Design the main housing of an electric linear actuator for an underwater arm. Each arm has three; we build 60 a year. Zero is the swing axis, with the rod toward +z.

- **Swing pins:** stainless steel, 12.04 mm for a 12 mm hole, pressed 11 mm deep from both sides.
- **Screw bearings:** two 8 x 22 x 7, from z -6 to 8, held by a DIN 472 circlip.
- **Motor stator:** 50 mm outside, 14 long, rear face at z 17. Its 46 mm winding reaches back to z 13.
- **Brake:** 40 mm, front face at z -11, three M2.5 screws on a 34 mm circle.
- **End covers:** at z 47 and -54, 62 mm outside. Each has an 8 mm O-ring spigot for a 50 mm bore and four M3 screws on a 56 mm circle. The rear one carries a zinc anode.

A 16 mm wide motor plug must pass from front to rear. The rod works at 2,030 N, with 2,800 N peaks both ways. The housing fits between plates 74 mm apart, whose bushes take the pins' load 8.5 mm outside the can. Test pressure is 22.5 bar, in sea water.

Thrust should go from the screw's bearings to the swing pins by the shortest path. Both therefore sit in one solid wall, 22 mm thick, in the middle of a turned 6061-T6 can. Anodising protects it, and the zinc anode on the rear cover guards any bare spot beside the stainless pins. The anode needs bare metal to the can, so the rear M3 threads must be tapped after anodising, and the rear cover must be bare under the heads of those screws and in the anode's thread.

The can is 62 mm outside and 50 mm inside. Its 6 mm wall is needed for the M3 threads; pressure stresses it to only 2.25 x 31 / 6 = 12 MPa.

Push goes into a shoulder with a 19 mm bore, pull into the circlip. Its groove is 0.52 mm deep, so 2,800 N gives about 76 MPa. Each pin hole carries 1,400 N. Its mouth is chamfered, so 10 mm of its length bears: 1,400 / (12 x 10) = 11.7 MPa on average. The load acts 14.5 mm from the middle of that length, which adds 1,400 x 14.5 x 6 / (12 x 10²) = 101.5 MPa at the mouth. The sum, 113 MPa, is well under the 275 MPa or so at which 6061-T6 yields. The hole stops 8 mm short of the bearing seat.

Ahead of the wall a 47.5 mm bore clears the winding, and its step at z 17 locates the stator. The motor plug passes through two overlapping 10 mm holes. Together they measure 18 x 10 mm, with a 6 mm waist, so a 16 mm wide plug must be less than 6 mm thick. They are sunk with a flat drill, because a 10 mm end mill would have to reach 58 mm into the can.

The model, in OpenSCAD:

```openscad
// Actuator body.

$fn = 96;

CAN_D = 62;
CAN_BORE = 50;
CAN_PCD = 56;
SNUG = 0.01;  // off the seat of a small bearing, K7
STATOR_SEAT = 47.5;
ACT_WAY = [18, 10, 18];
ACT_BACK = -54;
ACT_FRONT = 47;
ACT_WALL = 11;
ACT_STATOR = 17;
ACT_SEAT = [-6, 8];
TRUNNION_D = 12;
TRUNNION_SEAT = 11;
BRAKE_PCD = 34;
PITCH = [[2.5, 0.45], [3, 0.5]];
SIDES = [-1, 1];  // toward -y and +y
EPS = 0.01;

RIM = 0.3;    // chamfer outside
MOUTH = 0.8;  // chamfer at the ends of the bore
LEAD = 0.4;   // chamfer into the bearing seat

// Places on a bolt circle, facing up (way 1) or down.
module circle_of(pcd, count, z, way = 1, start = 45)
    for (k = [0 : count - 1])
        rotate(start + k * 360 / count)
            translate([pcd / 2, 0, z])
                rotate([way > 0 ? 0 : 180, 0, 0])
                    children();

module drilled(d, depth)
    translate([0, 0, -depth])
        cylinder(d = d, h = depth + EPS);

// A hole with a chamfer at the mouth.
module led_in(d, depth, lead = 0.5) {
    drilled(d, depth);
    translate([0, 0, -lead])
        cylinder(d1 = d, d2 = d + 2 * (lead + EPS), h = lead + EPS);
}

// A blind thread, drilled two pitches deeper.
module tapped(d, depth) {
    pitch = lookup(d, PITCH);
    drilled(d, depth);
    drilled(d - pitch, depth + 2 * pitch);
}

module can_holes(back, front) {
    circle_of(CAN_PCD, 4, front) tapped(3, 7.5);
    circle_of(CAN_PCD, 4, back, -1) tapped(3, 7.5);
}

ACT_WAY_HOLES = [for (s = SIDES) [ACT_WAY[0], s * (ACT_WAY[2] - ACT_WAY[1]) / 2]];  // they overlap, and are sunk with a flat drill: an end mill would have to reach 58 mm

seat = 22 - SNUG;

module turned()
    rotate_extrude($fn = 192)
        polygon([
            [CAN_D / 2 - RIM, ACT_FRONT],
            [CAN_D / 2, ACT_FRONT - RIM],
            [CAN_D / 2, ACT_BACK + RIM],
            [CAN_D / 2 - RIM, ACT_BACK],
            [CAN_BORE / 2 + MOUTH, ACT_BACK],
            [CAN_BORE / 2, ACT_BACK + MOUTH],
            [CAN_BORE / 2, -ACT_WALL],
            [19 / 2, -ACT_WALL],
            [19 / 2, ACT_SEAT[0]],
            // two 708 bearings, DIN 472 circlip
            [seat / 2, ACT_SEAT[0]],
            [seat / 2, ACT_SEAT[1]],
            [seat / 2 + 0.52, ACT_SEAT[1]],
            [seat / 2 + 0.52, ACT_SEAT[1] + 1.1],
            [seat / 2, ACT_SEAT[1] + 1.1],
            [seat / 2, ACT_WALL - LEAD],
            [seat / 2 + LEAD, ACT_WALL],
            [STATOR_SEAT / 2, ACT_WALL],
            [STATOR_SEAT / 2, ACT_STATOR],
            [CAN_BORE / 2, ACT_STATOR],
            [CAN_BORE / 2, ACT_FRONT - MOUTH],
            [CAN_BORE / 2 + MOUTH, ACT_FRONT]
        ]);

difference() {
    turned();
    can_holes(ACT_BACK, ACT_FRONT);
    for (p = ACT_WAY_HOLES)
        translate([p[0], p[1], ACT_WALL])
            drilled(ACT_WAY[1], 2 * ACT_WALL + EPS);
    circle_of(BRAKE_PCD, 3, -ACT_WALL, -1, 60) tapped(2.5, 6.5);
    for (s = SIDES)
        translate([0, s * CAN_D / 2, 0])
            rotate([-90 * s, 0, 0])
                led_in(TRUNNION_D, TRUNNION_SEAT + 1, 1);
}
```
